Under a drone's spray pod, a thumb has to draw back each of two tank latches. This is the piece that the thumb pushes.

- The latch slides on the inside of a floor 3 mm thick, and has an M3 thread facing down.
- The floor has a slot 6.5 mm wide along the travel. One end of it lies 4 mm from the screw's axis when the latch is shut; this end is to stop the latch there.
- Travel is 10.5 mm, and 11.1 mm is available.
- Rubber feet stand 6 mm below the floor. The pod rests on them, so the knob must stay above the ground.
- Two screw heads stand 1.8 mm out of the floor's underside, one on each side of the slot, 10.9 mm from its middle line. At the rear latch, a foot's rim crosses the travel 17.5 mm from where the screw's axis lies when shut.
- Thumb force reaches 12 N with a full tank, with wet gloves.
- Dirt, water and cleaning agents reach it.
- Two per sprayer make 300 a year.

A knob that sits outside but is fastened inside needs a stem through the slot. The stem is 8 × 6 mm: 6 mm slides in the 6.5 mm slot, and half of 8 mm meets the slot's end exactly when the latch is shut. It is 3.3 mm long, so the screw clamps it on the latch and leaves the pad 0.3 mm clear of the floor.

The pad is 12 × 20 mm, broad across the travel for a gloved thumb, with three grooves 0.8 mm deep against slipping. It passes the screw heads by 0.9 mm, and wide open it stays 1 mm short of the rear foot's rim. It ends 5.6 mm below the floor, 0.4 mm short of the feet. The screw's head lies in a 2.6 mm recess, out of the thumb's way.

At 12 N strength decides nothing. PA12 is sintered because pad, stem and recess come out in one step without a tool.

The part in OpenSCAD (millimetres):

```openscad
// Latch knob. The floor's underside is z = -139 and the latch's is z = -136; the screw's axis is x = y = 0, and the travel is along x.

$fn = 96;
eps = 0.01;

clear_3 = 3.4;  // clearance hole
latch_z = -136;

// a ribbed thumb slider
knob = [12, 20];
knob_z = [-144.6, -139.3];
knob_stem = [8, 6];
knob_seat = -142;

face = knob_z[0];
back = knob_z[1];


// A rectangle with rounded corners.
module rounded(size, radius) {
    offset(r = radius)
        square([size[0] - 2 * radius, size[1] - 2 * radius], center = true);
}

module slot(length, width) {
    hull()
        for (side = [-1, 1])
            translate([side * (length - width) / 2, 0])
                circle(d = width);
}

module hole(d, z0, z1) {
    translate([0, 0, z0])
        cylinder(d = d, h = z1 - z0);
}

module latch_knob() {
    difference() {
        union() {
            translate([0, 0, face])
                linear_extrude(back - face)
                    rounded(knob, 2);
            translate([0, 0, back - 1])
                linear_extrude(latch_z - back + 1)
                    slot(knob_stem[0], knob_stem[1]);
        }
        for (x = [-3, 0, 3])
            translate([x - 0.6, -knob[1] / 2 - eps, face - eps])
                cube([1.2, knob[1] + 2 * eps, 0.8 + eps]);
        hole(clear_3, face - eps, latch_z + eps);
        hole(6.2, face - eps, knob_seat);
    }
}

latch_knob();
```
